This piece ties a robot's frame together above its tank and carries the push handle; 2,000 a year. In mm from the centreline, the front frame's rear face and the supporting posts' tops, it meets: frame screws (M5) at ±128, 16 up; M3 stud ends at ±99, 15 up; a cable way 140 wide between them; side straps (M5) at ±250, 297 back; M6 rods at ±48, 469 back; a head bracket's foot, 60 wide, 408 to 443 back; a computer (M3, 144 x 84) centred 110 left, 137 back; and handle screws (M8) at ±165, 21 up, on a face 509 back, with 400 N pressing down 85 further back. Through it rise a 148 cap on a 160 flange (120 left, 297 back), a 132 fan on its seal (115 right, 227 back) with three feet, 18 wide and reaching 84 out, on 20 bosses at 76 radius, one dead ahead, and a 30 x 120 clamp lying lengthwise (central, 227 back).

Most of these neighbours meet at one level, so I use one 4 mm sheet of S235, laser-cut and bent, with the head bracket welded on before coating.

The handle sets the thickness. Each tab takes 200 N at 85 mm, or 17 N·m; 50 mm of width at 4 mm has 133 mm³, hence about 130 MPa against a yield of 235. The front edge turns up into a flange for the frame screws, with a 140 mm gap for the cables.

The tank's fittings must not touch the plate, since tank mouldings vary in height. So the cap gets a 170 mm hole, the fan 140, its feet and bosses 28 each, and the clamp a slot 4 mm larger all round. The plate is 456 mm wide and only widens to 520 mm in two ears for the straps. Straps and computer screw into threads cut in the sheet.

CAD program (CadQuery, mm):

```python
"""Top plate. The front frame's rear face lies at y = -247 and the posts' tops at z = 899; +x is the robot's left, +y its rear."""

import cadquery as cq

FRAME_Y = -250  # front face of the front frame
HANDLE_X = 165
HANDLE_Z = 920
HANDLE_Y = 262
HANDLE_TAB = 25
CLINCH = {4: 5.4, 5: 6.4, 6: 8.7}  # holes for self-clinching nuts, where a sheet is thinner than its screw
SEAM_TOP = (250, 50)  # screws that hold the side straps on the top plate
TOP_Z, TOP_T, TOP_TIES = 899, 4, [(-128, 915), (128, 915)]
RODS = [(-48, 222), (48, 222)]
EYE_POSTS = [(x, z) for x in (-99, 99) for z in (869, 914)]
HATCH_AT = (120, 50)
HATCH_D = 140
TANK_CLAMP = (30, 120, 6)
COLUMN_Y = -20
FAN_AT = (-115, -20)
FAN_SCREWS, FAN_GASKET = 76, (100, 130, 6)  # their radius; the foam is squeezed to 4
COMPUTER_AT, COMPUTER_HOLES = (110, -110), (72, 42)
SIDES = (-1, 1)


def corners_of(u, v, du, dv):
    return [(u + s * du, v + t * dv) for s in SIDES for t in SIDES]


def flange(x, width, face, foot, height):
    """A bent sheet about x: upright with its outer side at y = face, its foot reaching to y = foot; the inner radius is its thickness."""
    way = 1 if foot > face else -1
    return (
        cq.Workplane("YZ", origin=(x, 0, TOP_Z))
        .moveTo(face, height)
        .lineTo(face, 2 * TOP_T)
        .tangentArcPoint((way * 2 * TOP_T, -2 * TOP_T))
        .lineTo(foot, 0)
        .lineTo(foot, TOP_T)
        .lineTo(face + way * 2 * TOP_T, TOP_T)
        .tangentArcPoint((-way * TOP_T, TOP_T))
        .lineTo(face + way * TOP_T, height)
        .close()
        .extrude(width / 2, both=True)
    )


HANDLE_ENDS = [(s * HANDLE_X, HANDLE_Z) for s in SIDES]
COMPUTER_SCREWS = corners_of(*COMPUTER_AT, *COMPUTER_HOLES)
SEAM_TOPS = [(s * SEAM_TOP[0], SEAM_TOP[1]) for s in SIDES]

top, front, root = TOP_Z + TOP_T, FRAME_Y + 3, HANDLE_Y - 2 * TOP_T - 1

# right half of the outline: x, y, corner radius
half = [
    (165, front + 2 * TOP_T + 1, 20),
    (228, -170, 60),
    (228, 10, 12),
    (260, 32, 6),
    (260, 68, 6),
    (228, 90, 12),
    (228, 190, 60),
    (HANDLE_X + HANDLE_TAB + 8, root, 5),
]
plate = (
    cq.Workplane("XY", origin=(0, 0, TOP_Z))
    .polyline([(x, y) for x, y, _ in half] + [(-x, y) for x, y, _ in half[::-1]])
    .close()
    .extrude(TOP_T)
)
for x, y, radius in half:
    plate = (
        plate.edges("|Z")
        .filter(lambda e: abs(abs(e.Center().x) - x) < 0.01 and abs(e.Center().y - y) < 0.01)
        .fillet(radius)
    )

plate = plate.union(flange(0, 280, front, front + 20, 26))
for s in SIDES:
    plate = plate.union(flange(s * HANDLE_X, 2 * HANDLE_TAB, HANDLE_Y, root - 10, HANDLE_Z + 12 - TOP_Z))

# way for the loom
loom = cq.Workplane("XY", origin=(0, front - 1, TOP_Z - 1)).box(140, 15, 31, centered=(True, False, False))
clamp = (
    cq.Workplane("XY", origin=(0, COLUMN_Y, TOP_Z))
    .box(TANK_CLAMP[0] + 8, TANK_CLAMP[1] + 8, TOP_T, centered=(True, True, False))
    .edges("|Z")
    .fillet(TANK_CLAMP[2] + 4)
)
plate = plate.cut(loom).cut(clamp)

# holes in the flanges
plate = (
    plate.copyWorkplane(cq.Workplane("XZ", origin=(0, front, 0)))
    .pushPoints(TOP_TIES)
    .hole(CLINCH[5], TOP_T)
    .pushPoints(EYE_POSTS[1::2])
    .hole(4.5, TOP_T)
    .copyWorkplane(cq.Workplane("XZ", origin=(0, HANDLE_Y - TOP_T, 0)))
    .pushPoints(HANDLE_ENDS)
    .hole(9, TOP_T)
)

# holes in the plate
plate = (
    plate.copyWorkplane(cq.Workplane("XY", origin=(0, 0, top)))
    .pushPoints([FAN_AT])
    .hole(FAN_GASKET[1] + 10, TOP_T)  # the fan rides on the tank
    .copyWorkplane(cq.Workplane("XY", origin=(*FAN_AT, top)))
    .polarArray(FAN_SCREWS, 30, 360, 3)
    .hole(28, TOP_T)
    .copyWorkplane(cq.Workplane("XY", origin=(0, 0, top)))
    .pushPoints([HATCH_AT])
    .hole(HATCH_D + 30, TOP_T)
    .pushPoints(RODS)
    .hole(6.6, TOP_T)
    .pushPoints(SEAM_TOPS)
    .hole(5, TOP_T)
    .pushPoints(COMPUTER_SCREWS)
    .hole(3, TOP_T)
)

result = plate
```
